Everything is measured from a robot's front bumper guide, X rearward. This level part joins the curved ABS bumper skin (inner radius 224 mm, centre at X 173) to three guides with 14 mm necks, at the origin and at X 198, Y ±152. The guides leave it 11 mm of height. It slides 15 mm back and swivels 2.5 degrees about the front guide; the necks must end both movements. Two springs, 13 mm inside, press it forward at X 71, Y ±124, and two switch plungers touch it at X 71, Y ±148. A castor's bracket starts at X 62 and spans Y ±80. Wiring terminals at X 196 reach inward to Y 208. Kicks reach 400 N. 200 a year.

The part is flat, so it is routed from 10 mm ABS sheet, which cements to the skin and has 1 mm of play in the guides. A laser would melt and char ABS this thick, and its fumes are toxic. A 3 mm cutter leaves 1.5 mm radii at the roots of the spring tongues, which hold the springs less than 1 mm off the edge.

A slot, 14.4 mm wide with 15 mm between its end centres, takes the front neck. It sets the stroke and lets the plate swivel. Two arms reach back past the rear guides. Their inner edges lie at Y 168, 9 mm from the necks, and 9 mm over the 198 mm distance is about the 2.5 degrees wanted.

Behind the front bar the edge lies at X 38, so 9 mm remain to the castor's bracket after the full stroke. Farther out it steps to X 71, where one straight edge serves springs and plungers. Tongues of 10 x 8 mm enter the springs; across the corners they measure 12.8 mm, inside the 13 mm coil.

The arms leave the skin and narrow to 28 mm at their ends. At X 196 their outer edge is near Y 199, and swivelled it clears the terminals by about 2 mm. Swivelled at the end of the stroke it just reaches them, which is this shape's weak spot. The arms' outer edges must come in by 3 mm, which leaves about 2 mm there and makes the ends 25 mm wide.

CAD program (CadQuery, mm):

```python
"""Bumper carrier.

The solid's origin is the middle of the skin's arc, 173 mm behind the front guide, on the underside.
The X values in the constants and in 'edge' count from a point 333 mm behind the front guide.
"""

import math
import cadquery as cq

BUMPER_X = -160
BUMPER_R = 228
BUMPER_T = 4
BUMPER_TRAVEL = 15
BUMPER_SWIVEL = 2.5
CARRIER_T = 10
CARRIER_BAR = -295
CARRIER_END = -120
GUIDES = [(-333, 0), (-135, -152), (-135, 152)]  # far apart, so that a push at the top edge does not cock it
GUIDE_NECK = 14
BUMPER_SPRING = dict(wire=1.5, outer=16, active_coils=9, free_length=54, fitted_length=42, ends="closed")  # 1.9 N/mm
ANCHOR_X = -220
ANCHOR_Y = 124
SPRING_TONGUE = 10
BUMPER_SEAT_X = ANCHOR_X - BUMPER_SPRING["fitted_length"]


def pair(x, y):
    return [(x, -y), (x, y)]


(pin_x, _), _, (guide_x, guide_y) = GUIDES
side = guide_y + GUIDE_NECK / 2 + round((guide_x - pin_x) * math.tan(math.radians(BUMPER_SWIVEL)))  # the rear guides' necks end the swivel
edge = [(CARRIER_BAR, 92), (BUMPER_SEAT_X, 92), (BUMPER_SEAT_X, side), (CARRIER_END, side), (CARRIER_END, 196), (-185, 206), (-198, BUMPER_R), (BUMPER_R, BUMPER_R)]

cutout = (
    cq.Workplane("XY")
    .center(-BUMPER_X, 0)
    .polyline([(x, -y) for x, y in edge] + edge[::-1])
    .close()
    .extrude(CARRIER_T)
)

# tongues that locate the springs
tongues = (
    cq.Workplane("XY")
    .pushPoints(pair(BUMPER_SEAT_X - BUMPER_X + SPRING_TONGUE / 2, ANCHOR_Y))
    .rect(SPRING_TONGUE, 8)
    .extrude(CARRIER_T)
)

slot = (
    cq.Workplane("XY")
    .center(pin_x - BUMPER_X - BUMPER_TRAVEL / 2, 0)
    .slot2D(BUMPER_TRAVEL + GUIDE_NECK + 0.4, GUIDE_NECK + 0.4)
    .extrude(CARRIER_T)
)

carrier = (
    cq.Workplane("XY")
    .circle(BUMPER_R - BUMPER_T)
    .extrude(CARRIER_T)
    .cut(cutout)
    .edges("|Z")
    .filter(lambda e: abs(e.Center().y) < 210)
    .fillet(4)
    .union(tongues)
    .cut(slot)
)

result = carrier
```
